An M6 socket screw in the end of a motor shaft, tightened to 7 N m, has to keep a pulley pressed against its shoulder. The pulley's end face is flat out to 32 mm across; its bore opens there at 23, the keyway reaches 13.8 from the axis, and the shaft's tip lies 1.1 below the face, so the 10 mm screw head has nothing to press on by itself. Design the piece that bridges the two, for 10,000 motors a year.

The screw's pull is about 7/(0.2 × 0.006) = 5.8 kN, and it has to cross from a 10 mm head to a ring that starts at 23 mm. That makes the washer a small plate in bending.

At 28 mm across it bears on a 2.5 mm wide ring of the pulley, broken only by the keyway. The hole is 6.6 mm for the M6.

With 3 mm of thickness, the section across the hole has (28 − 6.6) × 3²/6 = 32 mm³. The moment is 5,800/π × (11.5 − 4.15) = 13,600 N mm, so the stress averages about 420 MPa and is higher at the hole's edge. Soft C45 would dish at that, so the washer is hardened and tempered, then blackened. Hole and outline are stamped in one stroke, which keeps them concentric.

The part in FreeCAD (millimetres):

```python
"""End washer."""

import FreeCAD as App
import Part
from FreeCAD import Vector

WASHER_D, WASHER_T = 28, 3
SCREWS = {2.5: (0.45, 2.7, 4.5, 2.5, 2), 3: (0.5, 3.4, 5.5, 3, 2.5), 4: (0.7, 4.5, 7, 4, 3), 5: (0.8, 5.5, 8.5, 5, 4), 6: (1, 6.6, 10, 6, 5)}  # ISO 4762
outer = WASHER_D
inner = SCREWS[6][1]
length = WASHER_T

tube = Part.makeCylinder(outer / 2, length)
tube = tube.cut(Part.makeCylinder(inner / 2, length + 2, Vector(0, 0, -1)))

result = tube
Part.show(result)
```
